Each side of a camera fork is closed by a cover, and one design has to serve both sides. Datum: the swing axis on the fork's flat side, x rearward.
- Under the right cover: a 41.6 mm gear on the datum axis, up to 6 high, with a 14.8 mm shaft head up to 7.5 high. An idler gear of 35.2 mm sits at x 36.5, 4.7 toward the motor side, and its hub reaches 6.3; only the cover keeps it on its pin. A 16 mm pinion, up to 6 high, stands at x 56.3, 18.3 to the motor side, with a clutch 12 across on it, up to 10.8 high.
- Under the left cover: a flat board, 16 x 42, centred at x 30, with leads up to 6.3 high from it to the datum axis. Behind the board the fork's side has an opening for motor and wires, 17.4 wide at x 56.3, which reaches 27 to the motor side and 12.7 to the other; the seal must run round it.
- The fork's side reaches from x -53 to 78 and 36.5 each way. Finger grooves ahead of x -38 stay free.
- A purge opening, M10 x 1, is needed.
- 1 bar from outside; roots scrape past.
- Two per crawler: 400 a year.

Most of what lies underneath is low, and only two things are tall. So the cover is 8.5 thick with a pocket 6.5 deep, and rises in two round bosses, over the swing shaft and over the clutch. A cover thick enough for the clutch everywhere would be heavier and catch more.

It is milled from 6061-T6 and anodised. The pocket's roof is 2 thick, right to its front end. At 1 bar over its 49 mm width it sees about 0.5 x 0.1 x (49 / 2)² = 30 MPa, well within the alloy, which yields at about 240.

The outline and the six M3 holes are symmetrical about the long axis, so the same piece turns over to the other side. An O-ring groove runs round the pocket, inside the screws, whose heads are sunk. The front slopes down to 0.5 and the outer edges are rounded, so roots slide off. The slope starts at x -23, 1.5 ahead of the swing shaft's boss, which reaches x -21.5. If it started at x -21, the boss would overhang it by 0.5 in a sharp lip, which can catch roots and can't be milled from above, and the slope would thin the roof to 1.1 at its front end. The purge thread sits in the corner opposite the clutch, where the metal is left thick.

The part in CadQuery (millimetres):

```python
"""Fork cover. x runs back from the swing axis, z out of the fork; one cover serves either side."""

from math import acos, cos, radians, sin, tan
import cadquery as cq

SIDES = (1, -1)  # either side of the long axis
CLEARANCE = {2: 2.4, 2.5: 2.9, 3: 3.4, 4: 4.5, 5: 5.5, 6: 6.6, 8: 9}
GROOVE = {2: (2.7, 1.55), 1.5: (2.1, 1.15)}  # O-ring cord: width and depth of its groove
FORK_BACK = 78
FORK_Z = 36.5
FORK_COVER_T = 8.5
FORK_COVER_TIP = -36
FORK_COVER_KNEE = -23  # the slope starts ahead of the swing shaft's boss, which reaches -21.5
FORK_COVER_DEPTH = 6.5
FORK_SCREWS = [(y, s * 31.5) for s in SIDES for y in (70, 21, -16)]
SWING_SPAN = 59.2
SWING_SLANT = 18
PLUG_AT = (56, 16)
SWING_MOTOR = (SWING_SPAN * cos(radians(SWING_SLANT)), SWING_SPAN * sin(radians(SWING_SLANT)))


def outline(*corners, plane="XY"):
    """A closed outline from corners (a, b) or (a, b, radius)."""
    points, ends = [cq.Vector(*c[:2]) for c in corners], []
    for k, (p, corner) in enumerate(zip(points, corners)):
        back, on = (points[k - 1] - p).normalized(), (points[(k + 1) % len(points)] - p).normalized()
        radius, half = corner[2] if len(corner) > 2 else 0, acos(max(-1, back.dot(on))) / 2
        reach = radius / tan(half)
        middle = p + (back + on).normalized() * (radius / sin(half) - radius) if radius else None
        ends.append((p + back * reach, middle, p + on * reach))
    wire = cq.Workplane(plane).moveTo(ends[-1][2].x, ends[-1][2].y)
    for k, (start, middle, end) in enumerate(ends):
        if (start - ends[k - 1][2]).Length > 1e-6:
            wire = wire.lineTo(start.x, start.y)
        if middle is not None:
            wire = wire.threePointArc((middle.x, middle.y), (end.x, end.y))
    return wire.close()


def seal_groove(opening, cord, land=1.2):
    """The groove of an O-ring round an opening, given by its corners."""
    width, depth = GROOVE[cord]
    inside = outline(*opening).offset2D(land).extrude(depth)
    return outline(*opening).offset2D(land + width).extrude(depth).cut(inside)


def turned(*profile):
    """A solid of revolution about z from corners (r, z) or (r, z, radius)."""
    return outline(*profile, plane="XZ").revolve(360, (0, 0), (0, 1))


def gear_room(deep):
    """The hollow of a fork cover: all of it, or the deep part that leaves a boss for the plug."""
    low = [(-22.5, -24.5, 22), (40, -24.5, 10), (46, -27.7, 10), (66, -27.7, 9.4)]
    corner = [(66, 6.3, 4.5), (52.5, 6.3, 5), (46.3, 12.5, 5), (46.3, 24.5, 7), (-22.5, 24.5, 22)]
    return low + (corner if deep else [(x, -y, r) for x, y, r in low[::-1]])


t, pinion = FORK_COVER_T, (SWING_MOTOR[0], -SWING_MOTOR[1])

cover = (
    cq.Workplane(origin=(FORK_COVER_TIP, 0, 0))
    .box(FORK_BACK - FORK_COVER_TIP, 2 * FORK_Z, t, centered=(False, True, False))
    .edges("|Z and >X")
    .fillet(8)
    .faces(">Z")
    .edges("not <X")
    .fillet(6)
)
slope = (
    cq.Workplane("XZ")
    .polyline([(FORK_COVER_TIP, 0.5), (FORK_COVER_KNEE, t), (FORK_COVER_TIP, t)])
    .close()
    .extrude(FORK_Z, both=True)
)
shaft_boss = turned((0, t), (21.5, t), (19.5, t + 2), (0, t + 2))
pinion_boss = turned(
    (0, t - 1), (12.1, t - 1), (12.1, t), (10.1, t, 2), (10.1, t + 4.5, 2), (0, t + 4.5)
).translate((*pinion, 0))

cover = (
    cover.cut(slope)
    .union(shaft_boss)
    .union(pinion_boss)
    # room for the swing gears
    .cut(outline(*gear_room(False)).extrude(1.5))
    .cut(outline(*gear_room(True)).extrude(FORK_COVER_DEPTH))
    .cut(cq.Workplane().circle(34 / 2).extrude(t))
    .cut(cq.Workplane().center(*pinion).circle(13 / 2).extrude(t + 2.7))
    .cut(seal_groove(gear_room(False), 1.5))
)

top = cq.Workplane(origin=(0, 0, t))
cover = cover.copyWorkplane(top).pushPoints(FORK_SCREWS).cboreHole(CLEARANCE[3], 6, t - 4)
cover = cover.copyWorkplane(top).pushPoints([PLUG_AT]).cboreHole(10, 16.2, 1.5)  # M10 x 1

result = cover
```
